The mains winding of a soldering gun's transformer needs a carrier: 460 turns of wire, 0.37 mm over its enamel, wound as a long loop with one side inside a rolled steel core and the other below it. The core is 70 mm long with an 18 mm bore, lined to 17.4 mm, and its wall is about 10.4 mm thick; it is spun in through the loop after winding. Inside the bore, a 4 mm insulating wedge, 14.4 mm wide, lies on the winding, and a bare copper strap 12 mm wide rests on the wedge, its underside 3 mm above the core's axis. The user can touch metal joined to that strap, so at least 4.5 mm of creepage must separate it and the core from the wire. The winding reaches about 100 °C.

Square-packed, the wire fills 460 x 0.37² = 63 mm². The space under the wedge is a segment of the bore, so I give the channel a curved back that follows the bore and flat sides 14.6 mm apart. With a wall of only 0.8 mm, about 80 mm² is left for wire and tape.

The window is 72 mm long and 11.3 mm high, which leaves room to spin the core in.

Two flat cheeks, 80 mm long, rise beside the wedge to its top. They reach 5 mm past each end of the core, and from wire to strap the path over the wedge is also about 5 mm.

Flame-retardant PBT with 30% glass bears the heat and fills thin walls. It is moulded with the tool halves meeting in the window, while two slides form the channel.

The model, in CadQuery:

```python
"""Bobbin. Along the core its cheeks rise beside the wedge and reach 5 past each end: 5 mm of creepage from the mains to core and strap.

The origin is the middle of the window, with x along the core and y up; the core's axis lies 14.3 above it.
CORE_Y, CORE_TOP and CORE_BOTTOM are heights counted instead from a level 5 below the strap's underside."""

import math

import cadquery as cq

BARREL_D = 10
CORE_Y = 2
CORE_BORE = 18
CORE_T = 0.5
CORE_PITCH = 0.52
CORE_TURNS = 19
CORE_ROOM = 0.6  # in the bobbin's window, for spinning the roll in; its strip is cut to weight
BOBBIN_R = 8.65
BOBBIN_WALL = 0.8
CHEEK_L = 80
COIL_W = 14.6
COIL_L = 72
COIL_CORNER = 1
WEDGE_T = 4
CORE_TOP = CORE_Y + CORE_BORE / 2 + (CORE_TURNS - 1) * CORE_PITCH + CORE_T
CORE_BOTTOM = 2 * CORE_Y - CORE_TOP - CORE_PITCH
COIL_H = BARREL_D / 2 - WEDGE_T - (CORE_Y - BOBBIN_R)  # bobbin, winding and tape reach up to the wedge
COIL_WINDOW = CORE_Y - BOBBIN_R - CORE_BOTTOM + CORE_ROOM


def oblong(inset, outer):
    """A ring round the bobbin's window, out to outer. Its back follows the core's bore and its sides are flat, both less inset."""
    x, y, c = COIL_L / 2, COIL_WINDOW / 2, COIL_CORNER
    window = (
        cq.Workplane("XY")
        .moveTo(0, y)
        .lineTo(x - c, y)
        .tangentArcPoint((c, -c))
        .lineTo(x, c - y)
        .tangentArcPoint((-c, -c))
        .lineTo(c - x, -y)
        .tangentArcPoint((-c, c))
        .lineTo(-x, y - c)
        .tangentArcPoint((c, c))
        .close()
    )
    r = BOBBIN_R - inset
    side = COIL_W / 2 + BOBBIN_WALL - inset
    center = y + BOBBIN_R
    edge = center - math.sqrt(r**2 - side**2)
    return (
        cq.Workplane("YZ")
        .moveTo(y + outer, -side)
        .lineTo(edge, -side)
        .threePointArc((center - r, 0), (edge, side))
        .lineTo(y + outer, side)
        .close()
        .sweep(window)
    )


cheeks = (
    cq.Workplane("XY")
    .pushPoints([(0, COIL_WINDOW / 2 + BOBBIN_R, s * (COIL_W + BOBBIN_WALL) / 2) for s in (-1, 1)])
    .box(CHEEK_L, 2 * (COIL_H + WEDGE_T - BOBBIN_R), BOBBIN_WALL)
)
bobbin = oblong(0, COIL_H).union(cheeks).cut(oblong(BOBBIN_WALL, BOBBIN_R))

result = bobbin
```
